Please design the belly plate of a 2,000 kg tracked demolition robot. It closes the bottom of a welded tub: side walls stand at y = ±185 mm, end walls at x = -775 and 630, all measured from the slew axis.

On top of it stand four rubber motor mounts at x = -582 and -328, y = ±127, and two tank feet with threads at x = 300 and 555, y = ±130. All eight take M12x35 bolts from below; the mounts' threads are 18 mm deep. Motor and pump weigh 160 kg. The tank's drain plug, 25 mm across its head, sits at x = 555, y = 0 and must come out downward.

The machine can ground on rubble with its full weight, 20 kN, anywhere on this plate. Spray gets in and must not stand in the tub. We build 40 a year.

Grounding sets the thickness. Take 20 kN in the middle of the 370 mm span, carried by a strip 370 mm wide less a 40 mm hole. A 20 mm plate sees about 84 MPa. At 10 mm it would see 336 MPa, almost the yield of S355.

With 20 mm of plate, an M12x35 bolt still enters the mounts by 15 mm of their 18.

The plate is a plain rectangle, 1,405 × 370 mm, laser-cut from S355 so that it welds straight to the walls. The same cut makes the eight 13.5 mm bolt holes and needs no machining afterwards. A 40 mm hole at x = 555 passes the drain plug and its key. A second one on the slew axis lets water out. There are no ribs below to catch on rubble, only the eight bolt heads.

CAD program (CadQuery, mm):

```python
"""Tub floor."""

import cadquery as cq

REAR_X = -775
FRONT_X = 630
TUB_Y = 185
FLOOR_T = 20
MOTOR_X = -220
MOTOR_FEET = [(x, y) for x in (MOTOR_X - 362, MOTOR_X - 108) for y in (-127, 127)]  # IEC frame 160L
TANK_FEET = [(x, y) for x in (300, 555) for y in (-130, 130)]
DRAIN_AT = (TANK_FEET[2][0], 0)
CLEAR = {3: 3.4, 4: 4.5, 5: 5.5, 6: 6.6, 8: 9, 10: 11, 12: 13.5, 16: 17.5}

result = (
    cq.Workplane("XY")
    .moveTo((REAR_X + FRONT_X) / 2, 0)
    .rect(FRONT_X - REAR_X, 2 * TUB_Y)
    .pushPoints(MOTOR_FEET + TANK_FEET)
    .circle(CLEAR[12] / 2)
    .pushPoints([(0, 0), DRAIN_AT])
    .circle(40 / 2)
    .extrude(FLOOR_T)
)
```
